This body houses a small hand-set ball valve for chiller coolant at 10 bar, 15 bar on test. From the ball's centre, with flow along x and the stem along z, a 10.5 mm ball and two soft seats (10.65 mm outside before they spread) fill x = ±5.8; a G1/4 screwed retainer, 5.7 mm long, holds them from the inlet, and R1/4 ends enter both ports, up to 11 mm deep at the inlet and 7.5 mm at the outlet. A 7 mm stem rises through an M14 x 0.75 bonnet, whose 10.6 mm nose lands at z = 6.6 and whose 12 mm hexagon needs a socket. A PTFE gasket round the nose, 13.05 mm outside and 0.8 mm high once squeezed, seals on the same face. The handle carries two quarter-ring stops, radius 8.5 to 12.5 mm, z = 11.2 to 13.2, and must turn 90° between ends at up to 3 N·m. The shop makes 3,000 a year and has no investment casting.

I want the bores to step down from the inlet to the far side of the ball, so that seats, ball and retainer all enter there: 13.157 mm thread, 11.5 mm core, 10.7 mm chamber, then a 5 mm outlet hole. The downstream seat rests on a solid floor 1.7 mm thick. Retainer and pipe end set the inlet face at 5.8 + 5.7 + 11 = 22.5 mm; the outlet needs only 19.5 mm.

With no investment casting, the body is forged solid in 316, then turned and milled. A plain hexagon, 17 mm across flats, leaves 1.9 mm outside the port threads and gives the spanner a hold.

Two lugs, 4 mm wide and 23 mm over their ends, rise beside the neck to stop the handle. At 3 N·m each takes about 145 N. They are bored out to 18.4 mm above the neck so that a socket fits over the bonnet.

CAD program (OpenSCAD, mm):

```openscad
// Valve body.

$fn = 96;

QUARTER_D = 13.157;
QUARTER_CORE = 11.5;
BEVEL = 0.4;  // chamfer where a thread ends
VALVE_AF = 17;
INLET_FACE = 22.5;  // the inlet is the longer end, as it holds the retainer
OUTLET_FACE = 19.5;
VALVE_BORE = 5;
CHAMBER_D = 10.7;
OUTLET_THREAD = 10.5;
OUTLET_DEPTH = 12;
INLET_THREAD = 15;
PAD_D = 17.4;
NECK_D = 16.5;
NECK_TOP = 10.8;
FORGE_DRAFT = 7;
// travel stops
LUG_SPAN = 23;
LUG_W = 4;
LUG_R = 2.2;
LUG_TOP = 12.7;
LUG_GAP = 18.4;  // lets a socket onto the bonnet
BONNET_D = 14;
BONNET_CORE = 13.3;
STEM_HOLE = 7.3;
LEDGE_Z = 6.6;
NECK_THREAD_Z = 7.75;
PLAY = 0.1;  // the hexagon's round end faces are this much smaller than its width across flats
SEAT_BACK = 5.8;
eps = 0.01;

// Round feature, from (diameter, length) points.
module section(points) {
    rotate_extrude()
        polygon([for (p = points) [p[0] / 2, p[1]]]);
}

// Outline of a port's thread, inward from its face.
function port(face, thread) = [
    [0, face + eps],
    [QUARTER_D + 2 * BEVEL, face + eps],
    [QUARTER_D + 2 * BEVEL, face],
    [QUARTER_D, face - BEVEL],
    [QUARTER_D, face - thread],
    [QUARTER_CORE, face - thread]
];

// Hexagonal bar with a 30 degree chamfer on each end.
module hexagon(af, start, end) {
    land = af - PLAY;
    corners = af / cos(30) + 1;
    chamfer = (corners - land) / 2 * tan(30);
    intersection() {
        translate([0, 0, start])
            linear_extrude(end - start)
                circle(af / 2 / cos(30), $fn = 6);
        section([[0, start], [land, start], [corners, start + chamfer],
                 [corners, end - chamfer], [land, end], [0, end]]);
    }
}

// The valve's neck with its two stop lugs.
module neck_outline() {
    offset(r = -LUG_R) offset(delta = LUG_R) {
        circle(d = NECK_D);
        square([LUG_SPAN, LUG_W], center = true);
    }
}

// The solid hexagon, with the round pad under the neck.
module valve_outside() {
    top = VALVE_AF / 2;
    rotate([0, 90, 0]) rotate([0, 0, 30])
        hexagon(VALVE_AF, -OUTLET_FACE, INLET_FACE);
    cylinder(h = top, r1 = PAD_D / 2 + top * tan(FORGE_DRAFT), r2 = PAD_D / 2);
}

module inlet() {
    rotate([0, 90, 0])
        section(concat(port(INLET_FACE, INLET_THREAD), [
            [QUARTER_CORE, SEAT_BACK],
            [CHAMBER_D, SEAT_BACK],
            [CHAMBER_D, -SEAT_BACK],
            [0, -SEAT_BACK]
        ]));
}

module outlet() {
    rotate([0, -90, 0])
        section(concat(port(OUTLET_FACE, OUTLET_THREAD), [
            [QUARTER_CORE, OUTLET_FACE - OUTLET_DEPTH],
            [0, OUTLET_FACE - OUTLET_DEPTH]
        ]));
}

module stem_bore() {
    section([
        [0, 0], [STEM_HOLE, 0], [STEM_HOLE, LEDGE_Z], [BONNET_CORE, LEDGE_Z],
        [BONNET_CORE, NECK_THREAD_Z], [BONNET_D, NECK_THREAD_Z],
        [BONNET_D, NECK_TOP], [LUG_GAP, NECK_TOP],
        [LUG_GAP, LUG_TOP + eps], [0, LUG_TOP + eps]
    ]);
}

// Forged, as the shop has no investment casting
difference() {
    union() {
        valve_outside();
        translate([0, 0, VALVE_AF / 2 - eps])
            linear_extrude(LUG_TOP - VALVE_AF / 2 + eps)
                neck_outline();
    }
    inlet();
    outlet();
    translate([-OUTLET_FACE - 1, 0, 0])
        rotate([0, 90, 0])
            cylinder(h = OUTLET_FACE + INLET_FACE + 2, d = VALVE_BORE);
    stem_bore();
}
```
